The fingers that reach under a sack are screwed to rails, two per jaw and four per gripper, so 1,200 a year.

Seen from the rail's middle, there are ten finger places at 91 mm pitch, the outer ones at ±409.5 mm. Each finger is 30 mm wide and screws on from the inner side with M5, into a tapped steel strip, 10 × 5 mm and 846 mm long, that must lie captive in the rail. Two swing arms support the rail on its outer side, at ±185 mm. One M5 × 45 screw from each arm has to go through the rail into the same strip. The gap between arm and finger is 25 mm. In a fast swing the sack loads one rail with 1.9 kN, spread along it. Dusty surroundings; weight counts against payload.

A slotted 25 × 25 extrusion in 6063-T6 fills the gap exactly and brings its own channel for the strip, so nothing has to be milled. The inner slot is wide enough inside for the 10 × 5 strip, and its lips hold it.

The length is 850 mm. The outer fingers' edges lie at 424.5 mm, so they end just inside the rail, and the strip is covered at both ends.

Beyond each arm 240 mm stand free. The spread load bends the rail there with 2.24 N/mm × 240² / 2 = 64 N m. I put the section modulus at about 1,700 mm³ at the arm's screw hole, which gives some 38 MPa, low for this alloy.

Sawing to length leaves only two 5.5 mm holes, at ±185 mm. They go from the outer slot through the core into the inner one, for the arms' screws.

The part in OpenSCAD (millimetres):

```openscad
// Finger rail.

$fn = 96;

EPS = 0.01;

SWING_ARM_X = 185;
RAIL = 25;
RAIL_L = 850;
RAIL_CHAMFER = 1;
RAIL_VOID_R = 2.5;
SLOT_DEPTH = 5.5;
HOLE_D = 5.5;
HOLE_DEPTH = 14;

// half sections: [half width, depth]
RAIL_SLOT = [[3, -EPS], [3, 2], [4.5, 2], [4.5, 3.8], [2.8, SLOT_DEPTH]];
STRIP_SLOT = [[3, -EPS], [3, 2], [5.3, 2], [5.3, 7.1], [2.9, 7.1], [2.9, 8.6]];


// A slot in the +x side, from its half section.
module slot(section) {
    last = len(section) - 1;
    polygon(concat(
        [for (p = section) [RAIL / 2 - p[1], -p[0]]],
        [for (i = [last:-1:0]) [RAIL / 2 - section[i][1], section[i][0]]]
    ));
}


// An extrusion's outline; slots: for each side from +x round.
module slotted(slots) {
    difference() {
        hull() {
            square([RAIL, RAIL - 2 * RAIL_CHAMFER], center = true);
            square([RAIL - 2 * RAIL_CHAMFER, RAIL], center = true);
        }
        for (k = [0:3])
            rotate(90 * k) slot(slots[k]);
    }
}


module port(r) {
    rotate(22.5) circle(r = r, $fn = 8);
}


difference() {
    linear_extrude(height = RAIL_L, center = true)
        difference() {
            slotted([STRIP_SLOT, RAIL_SLOT, RAIL_SLOT, RAIL_SLOT]);
            port(RAIL_VOID_R);
        }

    // holes from the floor of the back slot into the strip slot
    for (z = [-SWING_ARM_X, SWING_ARM_X])
        translate([-RAIL / 2 + SLOT_DEPTH - 1, 0, z])
            rotate([0, 90, 0])
                cylinder(d = HOLE_D, h = HOLE_DEPTH + 1);
}
```
